A ball screw lifts a robot's deck. This part holds the screw's bearings and joins its gearbox to the frame; 1,000 a year.

Datum: the screw's axis and the frame wall's machined face.
- Wall: a slot 26 wide runs up from the axis for the screw. Four 7.5 mm holes, 82 across by 40 up, are reached from the far side.
- Bearings: a pair of angular contact bearings, each 15 × 47 × 15.
- Gearbox: 100 mm round face; a 47 mm spigot, 13 long, centres it and clamps the bearings' outer rings. Four M5 threads, 14 deep, at 44 across by 76 up.
- Length from wall to gearbox: at most 55, or the motor meets the battery.
- Load: 12 kN at most along the screw, toward the wall.
- Screw, bearings and gearbox must run in line.

Everything here is round and concentric, so it is turned from 6061-T6 bar. Bearing seat, the lip's inner face and spigot bore are cut in one chucking, which puts screw and gearbox in line.

A 5 mm lip, 30 of bearings and 13 of spigot add up to 48. A housing of that length would leave nothing to clamp with: each bearing may be 0.12 mm narrow, and the spigot would then stop 2 × 0.12 = 0.24 mm short of the outer rings. So the housing is 47.6 long. The gearbox seats on the outer rings, not on the housing's face, and stands 0.16 to 0.4 mm off that face. With 0.05 mm either way on the bore's depth and on the spigot, the gap is 0.06 to 0.5 mm, so the spigot always clamps, without shims.

The gearbox's screws are tightened crosswise to 4 N m, so that it seats square. Each pulls about 4/(0.2 × 0.005) = 4,000 N, and the lip takes all four pulls as well as the thrust. Sheared round 47 mm, it sees at most (12,000 + 16,000)/(π × 47 × 5) = 38 MPa, where 6061-T6 yields at about 160. The load presses the housing onto the wall, so the wall screws only hold it in place.

Four blind M6 threads, 12 deep, face the wall. They lie 46 mm from the axis, close to the edge of a 100 mm body, so the first 16 mm are a flange of 108. The rest matches the gearbox.

Four M5 screws run through the full length into the gearbox. Their heads are countersunk, so the face still lies flat on the wall.

The model, in CadQuery:

```python
"""Thrust housing."""

import cadquery as cq

CLEAR = {3: 3.4, 4: 4.5, 5: 5.5, 6: 6.6, 8: 9}  # clearance holes of metric screws
PITCH = {3: 0.5, 4: 0.7, 5: 0.8, 6: 1, 8: 1.25, 10: 1.5}
SUNK = 2.24  # ISO 10642 head, in diameters
THRUST_L = 47.6  # 0.4 less than lip, bearings and spigot, so that the spigot always clamps
THRUST_BEARING = (15, 47, 15)
THRUST_SCREWS = (82, 40)
GEARBOX_HOLES = (44, 76)
THRUST_FLANGE_R = 54
THRUST_BODY_R = 50
THRUST_LIP = 5
THRUST_THREAD = 12


def turned(profile):
    """A solid of revolution about z from (radius, z) corners."""
    return cq.Workplane("XZ").polyline(profile).close().revolve(360, (0, 0, 0), (0, 1, 0))


def tapped(size, depth):
    """The tool for a blind tapped hole, drilled three pitches deeper than the thread."""
    r = (size - PITCH[size]) / 2
    drilled = depth + 3 * PITCH[size]
    return turned([(0, 0), (size / 2, 0), (size / 2, depth), (r, depth), (r, drilled), (0, drilled + 0.6 * r)])


THRUST_HOUSING = [(19, 0), (THRUST_FLANGE_R - 0.5, 0), (THRUST_FLANGE_R, 0.5), (THRUST_FLANGE_R, 15.5), (THRUST_FLANGE_R - 0.5, 16), (THRUST_BODY_R, 16), (THRUST_BODY_R, THRUST_L - 0.5),
                  (THRUST_BODY_R - 0.5, THRUST_L), (THRUST_BEARING[1] / 2 + 0.5, THRUST_L), (THRUST_BEARING[1] / 2, THRUST_L - 0.5), (THRUST_BEARING[1] / 2, THRUST_LIP), (19, THRUST_LIP)]

# all eight open in the face that lies on the wall
housing = (
    turned(THRUST_HOUSING)
    .faces("<Z")
    .workplane(origin=(0, 0, 0))
    .rarray(*GEARBOX_HOLES, 2, 2)
    .cskHole(CLEAR[5], 5 * SUNK, 90)
)
tap = tapped(6, THRUST_THREAD).val()
taps = cq.Workplane("XY").rarray(*THRUST_SCREWS, 2, 2).eachpoint(lambda place: tap.moved(place))

result = housing.cut(taps)
```
